Each sprinkler head needs two of these, 200,000 a year, one for its swinging arm and one for its reversing levers. Distances are from under the head of the part. In the first place it passes a 4 mm hole in the top 5 mm of a brass casting and the arm's 4.2 mm bore from 6 to 36.2 mm, and must hold in a 3.5 mm reamed hole that starts at 37 mm and is 7 mm deep. In the second it points upward and carries levers with 4.2 and 4.3 mm bores up to 31.5 mm; the casting begins at 31.8 mm with a 4 mm hole that narrows to 3.5 mm at 36.5 mm and from 42.9 mm tapers to the drill's point, and a side push of up to 23 N acts 57 mm from the casting's face. Everything is wet.

One pin can serve both places if it grips only at its tip. I cold head it from stainless 304 wire, which is quick at 200,000 a year and forms the head without waste.

The shank is 3.94 mm, free in the 4 mm holes and in the levers' bores. The last 7 mm is knurled to 3.6 mm. It passes the 4 mm holes untouched and then grips the 3.5 mm hole by up to 0.1 mm. A knurl thicker than the shank would score the 4 mm holes on its way.

At 43 mm long it reaches 6 mm into the first hole and just bottoms in the second. A 7.5 mm head, 2 mm high, keeps the levers from dropping off.

In the second place 23 N at 57 mm bends the shank at the casting's face with 1,310 N mm, or about 220 MPa. The shank is free in the 4 mm hole, so the bend runs on to the tip's grip, 4.7 mm deeper: 1,420 N mm on 3.5 mm, or about 340 MPa. Soft 304 yields at about 210 MPa, so the wire must be work-hardened, to a yield point of at least 450 MPa. The hold of the knurl there is still to be tested.

The model, in OpenSCAD:

```openscad
// Pivot pin.

$fn = 96;

PIN_D = 4;
PIN_L = 43;
PIN_HEAD = 7.5;
PIN_HEAD_H = 2;
PIN_PLAY = 0.06;
// the pins' knurled tips pass the running bores untouched and grip in reamed holes
TIP_D = 3.5;
TIP_L = 7;
TIP_GRIP = 0.1;

// A solid of revolution about z from [diameter, z] corners.
module turned(outline) {
    rotate_extrude()
        polygon([for (p = outline) [p[0] / 2, p[1]]]);
}

PIN_PROFILE = [
    [0, -PIN_L],
    [TIP_D - 0.4, -PIN_L],
    [TIP_D + TIP_GRIP, 0.8 - PIN_L],
    [TIP_D + TIP_GRIP, TIP_L - PIN_L],
    [PIN_D - PIN_PLAY, TIP_L + 0.5 - PIN_L],
    [PIN_D - PIN_PLAY, 0],
    [PIN_HEAD, 0],
    [PIN_HEAD, 0.8],
    [PIN_HEAD - 2.5, PIN_HEAD_H - 0.3],
    [2, PIN_HEAD_H],
    [0, PIN_HEAD_H]
];

turned(PIN_PROFILE);
```
